- Pin that passes a rocker's swing on to the valve rod of a display engine.
- Datum: the rocker's front face. The rocker is 6 mm thick, with an M4 through thread; nothing may stick out behind.
- The valve rod is 4 mm thick and has a 6 mm reamed eye. Its back lies 12.7 mm in front of the datum.
- The rod is laid on from the front, last. A strap elsewhere keeps it from moving forward by more than 0.3 mm.
- Load: valve friction only, push and pull; allow 20 N.
- Room: 15 mm radius around the axis.
- 400 a year; must come out with a screwdriver.

The rod goes on last and is already held from the front, so a head would only be in the way. I turn the usual order round: a thick collar behind the rod, and a plain pin through it.

The collar is 10 mm across and 12.4 mm long. It ends 0.3 mm behind the rod, and gives a broad seat on the rocker. The pin is 5.95 mm across and 6.5 mm long, so it stands 2.2 mm out of the rod and the eye cannot slip off within its 0.3 mm of play. A screwdriver slot is cut in its end.

The M4 thread is 6 mm long and ends flush behind. Its 3 mm relief is the weak point: 20 N × 14.7 mm / 2.65 mm³ = 111 MPa, safe in free-cutting steel. It would not survive a jammed valve with someone forcing the crank.

The part in OpenSCAD (millimetres):

```openscad
// Valve screw.

$fn = 96;

SHEET = 4;
GAP = 0.3;  // play on each side of a link
WAY_DEPTH = SHEET + 2 * GAP;
PIN_D = 6;
HEAD_D = 10;
PIN_THREAD = 6;
LEVER_Z = -17;
COLLAR_L = -LEVER_Z - WAY_DEPTH;  // the valve screw has a collar behind the rod instead of a head
VALVE_PIN_L = 6.5;
SCREW_SLOT = 1.5;
SLOT_DEPTH = 1.2;
HEAD_EDGE = 0.6;
RUNNING = 0.05;  // comes off the pin's diameter, so that it turns in the eye
THREAD_D = 4;
UNDERCUT = [3, 1.2];  // thread relief: diameter and width
eps = 0.01;

r = (PIN_D - RUNNING) / 2;
top = COLLAR_L + VALVE_PIN_L;

// Half section of a stud, from its shoulder at z = 0 down: relief, thread, chamfer.
function threaded_end(d, length) =
    let (r = d / 2, root = UNDERCUT[0] / 2, width = UNDERCUT[1])
    [[root, 0], [root, -width], [r, -width], [r, -(length - r + root)], [root, -length]];

module slot() {
    translate([-HEAD_D, -SCREW_SLOT / 2, top - SLOT_DEPTH])
        cube([2 * HEAD_D, SCREW_SLOT, SLOT_DEPTH + eps]);
}

difference() {
    rotate_extrude()
        polygon(concat(
            [
                [0, top],
                [r - HEAD_EDGE, top],
                [r, top - HEAD_EDGE],
                [r, COLLAR_L],
                [HEAD_D / 2, COLLAR_L],
                [HEAD_D / 2, 0]
            ],
            threaded_end(THREAD_D, PIN_THREAD),
            [[0, -PIN_THREAD]]
        ));
    slot();
}
```
